Two long springs on a front-deck mower take some of the deck's weight. Their upper ends need an anchor on the sloping nose of the body.

Datum: on the machine's centreline, at the height of the face to which the spring lugs are welded; forward is positive.

- Lugs: two, welded under this part at the datum, 23 mm either side of the centreline, each 28 mm long fore and aft.
- Each spring pulls up to 400 N, downwards and 26° outwards. Its coils are 40 mm in diameter and start 12 mm below the datum, 28 mm from the centreline.
- Nose: 3 mm steel sheet falling forwards at 52° to the horizontal. Its outer face is 98 mm behind the datum at datum height.
- Slots for hand levers start 59 mm either side of the centreline.
- A latch ear with a foot 48 × 4 mm is welded on top, its middle 32 mm behind the datum.
- Outdoors; 1,000 needed each year.

The springs pull well ahead of a thin sloping sheet, so the bracket needs depth where it meets the nose. A 4 mm S235 sheet bent to an upside-down channel gives a flat top for lugs and latch ear, and two side flanges as gussets.

The channel is 100 mm wide outside, which keeps the flanges 9 mm from the lever slots. Their rear edges are cut to the nose's slope for about 74 mm of weld each, and they taper to a point below.

The flanges end 24 mm behind the middle of the lugs, 4 mm clear of the springs' coils. From there a flat tongue, 78 mm wide, carries the springs. Their downward pull is 2 × 360 N. Over 24 mm that makes 17 N m on 208 mm³, or 83 MPa.

Laser cutting and two bends make it, ready to weld.

The model, in CadQuery:

```python
"""Spring bracket."""

import cadquery as cq

SIDES = (-1, 1)  # right, left
SHEET = 3
NOSE = [(196, 547.5), (269, 455)]
BRACKET = (305, 536)


def xz(point, y=0):
    return cq.Vector(point[0], y, point[1])


def channel(width, top, r):
    """A bar along X from z = -75 up to top, with its upper edges rounded."""
    return (
        cq.Workplane("YZ")
        .center(0, (top - 75) / 2)
        .rect(width, top + 75)
        .extrude(130, both=True)
        .edges("|X and >Z")
        .fillet(r)
    )


along = xz(NOSE[1]) - xz(NOSE[0])
normal = cq.Vector(-along.z, 0, along.x).normalized()
NOSE_PLANE = cq.Plane(
    origin=xz(NOSE[0]) + normal * (SHEET / 2) - xz(BRACKET),
    xDir=along,
    normal=normal,
)

x0, (x1, z) = 215, BRACKET

# Bent sheet, 4 thick, with inside radius 5
p = channel(100, 4, 9).cut(channel(92, 0, 5))

# Side outline
outline = [(x0 - x1, 10), (20, 10), (20, -14), (-24, -14), (-45, -70), (x0 - x1, -70)]
p = p.intersect(cq.Workplane("XZ").polyline(outline).close().extrude(100, both=True))

# Clearance beside the tongue
p = p.cut(
    cq.Workplane("XY", origin=(0, 0, -20))
    .pushPoints([(3, s * 49.5) for s in SIDES])
    .rect(54, 21)
    .extrude(30)
)

# Sloping end against the nose
p = p.intersect(cq.Workplane(NOSE_PLANE).rect(400, 400).extrude(200))

result = p
```
